Each end of a drone's flight battery is a shallow tray with live copper links and leads in it. Design the sheet that closes it.

The tray's rim follows the cells: six columns and three rows at 22.6 mm pitch, with an outer contour of 12.2 mm radius about the outermost cells and hollows between the columns above and below. The rim's flat land runs from 2.2 to 3.2 mm inside that contour. Three slots for leads, two of 6 mm and one of 3 mm, cut through the rim at one short side; both trays have them, though leads leave only one. The leads inside end 1.2 mm below it. Outside, a shrink sleeve folds over the edge and covers everything up to 4 mm inside the contour; the rest of your sheet stays exposed.

It must stop fingers, straps and loose screws from reaching the links, at up to 60 °C and in drizzle. At two a pack we need 600 a year, and the pack's length allows 0.5 mm for it.

The exposed middle of the sheet is the pack's outer wall, so it has to resist a poke as well as insulate. I take polycarbonate, 0.3 mm thick, within the 0.5 mm allowed.

The outline runs 2.6 mm inside the tray's contour. There it rests on 0.6 mm of the flat land and stays off the rounded outer edge, and the sleeve laps over it by 1.4 mm and traps it. The lap alone doesn't keep drizzle out, nor does it hold the edge against a poke: pressed down to the links, 6.4 mm below the land, the sheet would draw in by some 0.6 mm at each long side, which is all the land it has. So an unbroken bead of alkoxy-cure silicone, which attacks neither polycarbonate nor copper, bonds it to the land all round, and cures before the sleeve is shrunk. The same silicone first fills the three slots flush with the land, round the leads or without them, so that the bead has no gap to cross.

Following the contour gives rounded crests of 9.6 mm radius and hollows of 13 mm, 132.2 by 64.4 mm over all. A plain rectangle of that size would stick out over the hollows and cut the sleeve. A laser follows such a line as easily as a straight one.

The part in build123d (millimetres):

```python
"""End sheet."""

import math
from build123d import *

CELL_PITCH = 22.6
COLUMNS = 6
ROWS = 3
PACK_R = 12.2
END_SHEET_T = 0.3
UP = (0, 0, 1)


def sin(degrees):
    return math.sin(math.radians(degrees))


def cos(degrees):
    return math.cos(math.radians(degrees))


def column(k):
    return (k - (COLUMNS - 1) / 2) * CELL_PITCH


def row(k):
    return (k - (ROWS - 1) / 2) * CELL_PITCH


def pack_outline(grow, plane):
    """Seen along the cells: scalloped above and below, flat at the ends."""
    r, y, z = PACK_R + grow, column(COLUMNS - 1), row(ROWS - 1)
    on = lambda k, angle: (column(k) + r * sin(angle), z + r * cos(angle))
    arcs = [(on(0, -90), on(0, -30), on(0, 30))]
    for k in range(1, COLUMNS):
        last = 90 if k == COLUMNS - 1 else 30
        arcs.append((on(k - 1, 30), (column(k - 0.5), z + CELL_PITCH * (cos(30) - 1) + r), on(k, -30)))
        arcs.append((on(k, -30), on(k, 0), on(k, last)))
    with BuildSketch(plane) as outline:
        with BuildLine():
            for way in (1, -1):
                for arc in arcs:
                    ThreePointArc(*[(way * u, way * v) for u, v in arc])
                Line((way * (y + r), z), (way * (y + r), -z))
        make_face()
    return outline.sketch


END_SHEET_INSET = 2.6

with BuildPart() as sheet:
    extrude(pack_outline(-END_SHEET_INSET, Plane.XY), END_SHEET_T, dir=UP)

result = sheet.part
```
